An underwater vehicle has a dry tube, 130 mm across, inside a flooded shell, and this block gives lift in the gap on the port side: at least 0.12 kg, down to 50 m. Measured from the tube's axis, the shell's inner face lies 86 mm out at a height of 3 mm and 70 mm away at top and bottom, with a full shoulder above and an elliptical belly below. A 5 mm tie rod runs along the gap, 72 mm out and 18 mm below the axis; a 14 mm key is pulled out sideways by hand, 3 mm above the axis. The key's O-ring, 15 mm across, snaps in behind the shell's wall and reaches into the block's hole. The block is one of a row at 70 mm pitch, with the key at mid-length, and ten are needed a year.

The block must fill a crescent, stay light under 0.5 MPa, and let a rod and a key through. Rigid closed-cell foam does that, and at ten a year it is milled from sheet, with no mould.

The section runs from 52° below the horizontal to 68° above, where the gap has narrowed to about 5 mm and more foam would hardly lift. It is a plain prism 70 mm long, since tube and shell don't taper here. The inner face has a radius of 65.1 mm, for bonding to the tube; the outer one is set 0.8 mm inside the shell, and its arcs leave about 0.5 mm at the tightest, so that the shell slides over.

The volume is about 0.158 litres. At 100 kg/m³ that lifts 0.14 kg.

The rod gets a 6 mm hole. The key gets 16 mm, 1 mm clear all round and 0.5 mm round its O-ring, so that foam never holds it back. About 10 mm of foam is left between the two holes.

The part in OpenSCAD (millimetres):

```openscad
// Key float. The origin lies on the tube's axis at the block's aft end; X points out to port, Y up and Z forward along the tube.
//
// The hull's own functions use x forward, y to port and z up.

$fn = 192;

// The hull's section at the arm
HALF = 90;    // half width
TOP = 74;     // ridge line
KEEL = -74;
MID = 3;      // height of the widest line
RISE = 16;    // rise of the ridge
FULLNESS = 3.2;  // fullness of the back

ARM_D = 14;
TUBE_D = 130;
ROD_Y = 72;
ROD_Z = -18;
SIDE_FLOAT_L = 70;
FLOAT_INSET = 4.8;
FLOAT_ARC = [-52, 68];
FLOAT_HOLE = 6;
KEY_WAY = [HALF, MID, SIDE_FLOAT_L / 2];
KEY_WAY_D = ARM_D + 2;
ARC_STEPS = 16;
eps = 0.1;

function polar(radius, angle) = radius * [cos(angle), sin(angle)];

// How far the full back reaches along a direction, found by halving the interval.
function back_reach(across, up, high, inner = 0.5, outer = 1.5, steps = 32) =
    steps == 0 ? inner :
    let (k = (inner + outer) / 2, y = k * abs(across))
    y < 1 && k * up * high < (high - RISE) * pow(1 - pow(y, FULLNESS), 1 / FULLNESS) + RISE * (1 - y)
        ? back_reach(across, up, high, k, outer, steps - 1)
        : back_reach(across, up, high, inner, k, steps - 1);

// A point of the skin, or of a surface inside it: an elliptic belly under a full back with a ridge. 0 is port, 90 the ridge.
function skin_point(angle, inset = 0) =
    let (
        half = HALF - inset,
        high = TOP - inset - MID,
        deep = MID - KEEL - inset,
        across = cos(angle),
        up = sin(angle)
    )
    up < 1e-9
        ? [half * across, MID + deep * up]
        : let (k = back_reach(across, up, high)) [half * k * across, MID + high * k * up];

// Points of the counterclockwise arc from a through b to c, without c itself.
function three_point_arc(a, b, c) =
    let (
        u = b - a,
        v = c - a,
        centre = a + [v[1] * (u * u) - u[1] * (v * v), u[0] * (v * v) - v[0] * (u * u)] / (2 * cross(u, v)),
        p = a - centre,
        q = c - centre,
        start = atan2(p[1], p[0]),
        sweep = (atan2(q[1], q[0]) - start + 360) % 360
    )
    [for (i = [0 : ARC_STEPS - 1]) centre + polar(norm(p), start + sweep * i / ARC_STEPS)];

// The section in arcs, for flat pieces that stand across the hull.
module hull_outline(inset) {
    polygon([
        for (start = [-90 : 30 : 240])
            each three_point_arc(skin_point(start, inset), skin_point(start + 15, inset), skin_point(start + 30, inset))
    ]);
}

// The room between a round core and the shell, from one angle to another.
module crescent(core_d, arc) {
    difference() {
        intersection() {
            hull_outline(FLOAT_INSET);
            polygon([[0, 0], polar(2 * TUBE_D, arc[0]), polar(2 * TUBE_D, arc[1])]);
        }
        circle(r = core_d / 2 + 0.1);
    }
}

module side_float() {
    difference() {
        linear_extrude(height = SIDE_FLOAT_L)
            crescent(TUBE_D, FLOAT_ARC);
        translate([ROD_Y, ROD_Z, -eps])
            cylinder(d = FLOAT_HOLE, h = SIDE_FLOAT_L + 2 * eps);
    }
}

difference() {
    side_float();
    translate(KEY_WAY)
        rotate([0, 90, 0])
            cylinder(d = KEY_WAY_D, h = TUBE_D, center = true);
}
```
